This part joins a robot hand to the collar on its arm; 200 are needed a year, for dry rooms, and each carries a bending moment of 9 N m. Measured from its arm end, with x across the palm and y toward the back of the hand, it enters a 38 mm bore 17.8 mm deep, rests on the collar's rim, which is flat from 39.6 mm across because the bore's mouth has a 0.8 mm chamfer, and is held by four radial M3 screws at 9.5 mm, at -20 degrees from x and every 90 degrees on. The hand's frame stands on it at 22 mm, held by four M3 cap screws from below at (±6.5, 9.8) and (±11.4, 5.2) and located by two 2 mm dowels at (±11, 14), while a 12 mm panel connector at (0, -3), with a 15 mm flange below, 7.5 mm of thread and a 2.5 mm nut, takes a plug whose ring is locked by finger and thumb from the arm side.

The part is round except for its holes, two notches and a flat, so it is turned from 6061 bar, then drilled and milled. The spigot is 37.96 mm across, 0.04 under its bore, with a 0.8 mm chamfer to lead it in, and a 42 mm flange stops it on the collar's rim, on a land 1.2 mm wide ((42 - 39.6) / 2). A 40 mm flange would have a land of only 0.2 mm, which deburring its edge can take away. But the hand's wrist cover slides on over the flange from the arm side, with only 20.2 mm of room behind the axis, where a full 42 mm disc needs 21. So a flat is milled on the flange's back, 20 mm from the axis. It is 12.8 mm wide and narrows the land to 0.2 mm at its middle, but nine tenths of the rim keep the full 1.2.

A 31 mm bore leaves 3.5 mm of wall for the radial M3 threads. It also just clears the heads of the outer frame screws, which reach 15.3 mm from the axis. The end plate is 4.2 mm thick: with the 2.5 mm nut that uses 6.7 of the connector's 7.5 mm of thread.

Fingers can't turn the plug's ring inside a closed tube, so two opposite notches, 17 mm wide and 15 mm deep, open the spigot midway between the screws. The wall can spare them: in the full ring, 9 N m gives only 3 MPa (9,000 N mm / 2,980 mm³), and the notches raise that to about 7 at worst. The dowels are pressed into 1.99 mm seats, 3 mm deep.

CAD program (FreeCAD, mm):

```python
"""Wrist adapter."""

import FreeCAD as App
import Part
from FreeCAD import Vector

DOWEL_SEAT = 1.99
LEAD_IN, HOLE_LEAD_IN = 0.3, 0.2  # the second on holes under 3 mm
FOOT_SCREWS = [(6.5, 9.8), (11.4, 5.2)]
FOOT_DOWEL = (11, 14)
SPIGOT_D, SPIGOT_L, SPIGOT_BORE, SPIGOT_HOLE_Z = 38, 17.8, 31, 9.5
ADAPTER_D, ADAPTER_TOP, SOCKET_Y, SOCKET_D = 42, 22, -3, 12
FLAT_Y = 20  # the wrist cover slides over the flange, and is tight at the back
NOTCH_W, NOTCH_DEEP = 17, 15  # finger and thumb reach the plug's ring through the spigot
COLLAR_ANGLE = -20
SIDES = (-1, 1)
X = Vector(1, 0, 0)
Z = Vector(0, 0, 1)

COLLAR_SCREWS = [App.Rotation(Z, COLLAR_ANGLE + 90 * k).multVec(X) for k in range(4)]
FOOT_HOLES = [(s * x, y) for x, y in FOOT_SCREWS for s in SIDES]


def turned(*profile):
    """Revolves (radius, z) corners about z."""
    # Starts at +y, so that the notch and the flat remove the seam from the chamfers.
    points = [Vector(0, r, z) for r, z in profile]
    face = Part.Face(Part.makePolygon(points + points[:1]))
    return face.revolve(Vector(0, 0, 0), Z, 360)


def drilled(places, d, depth):
    return [Part.makeCylinder(d / 2, depth, at, Z * -1) for at in places]


def lead_in(places, d):
    """The chamfer at a bore's mouth."""
    size = LEAD_IN if d > 3 else HOLE_LEAD_IN
    return [Part.makeCone(d / 2, d / 2 + size, size, at - Z * size, Z) for at in places]


def reamed(places, d, depth):
    return drilled(places, d, depth) + lead_in(places, d)


spigot, bore, flange = SPIGOT_D / 2 - 0.02, SPIGOT_BORE / 2, ADAPTER_D / 2
adapter = turned((0, SPIGOT_L), (bore, SPIGOT_L), (bore, 0.5), (bore + 0.5, 0), (spigot - 0.8, 0), (spigot, 0.8), (spigot, SPIGOT_L), (flange, SPIGOT_L),
                 (flange, ADAPTER_TOP - 0.5), (flange - 0.5, ADAPTER_TOP), (0, ADAPTER_TOP))

cuts = [Part.makeCylinder(3 / 2, 5, out * (SPIGOT_D / 2) + Z * SPIGOT_HOLE_Z, out * -1) for out in COLLAR_SCREWS]
cuts += drilled([Vector(0, SOCKET_Y, ADAPTER_TOP)], SOCKET_D + 0.2, 6)
cuts += drilled([Vector(x, y, ADAPTER_TOP) for x, y in FOOT_HOLES], 3.4, 6)
cuts += reamed([Vector(s * FOOT_DOWEL[0], FOOT_DOWEL[1], ADAPTER_TOP) for s in SIDES], DOWEL_SEAT, 3)

notch = Part.makeBox(2 * ADAPTER_D, NOTCH_W, NOTCH_DEEP, Vector(-ADAPTER_D, -NOTCH_W / 2, 0))
notch.rotate(Vector(0, 0, 0), Z, COLLAR_ANGLE - 45)
flat = Part.makeBox(2 * ADAPTER_D, ADAPTER_D - FLAT_Y, ADAPTER_TOP, Vector(-ADAPTER_D, FLAT_Y, 0))

result = adapter.cut(cuts + [notch, flat])
Part.show(result)
```
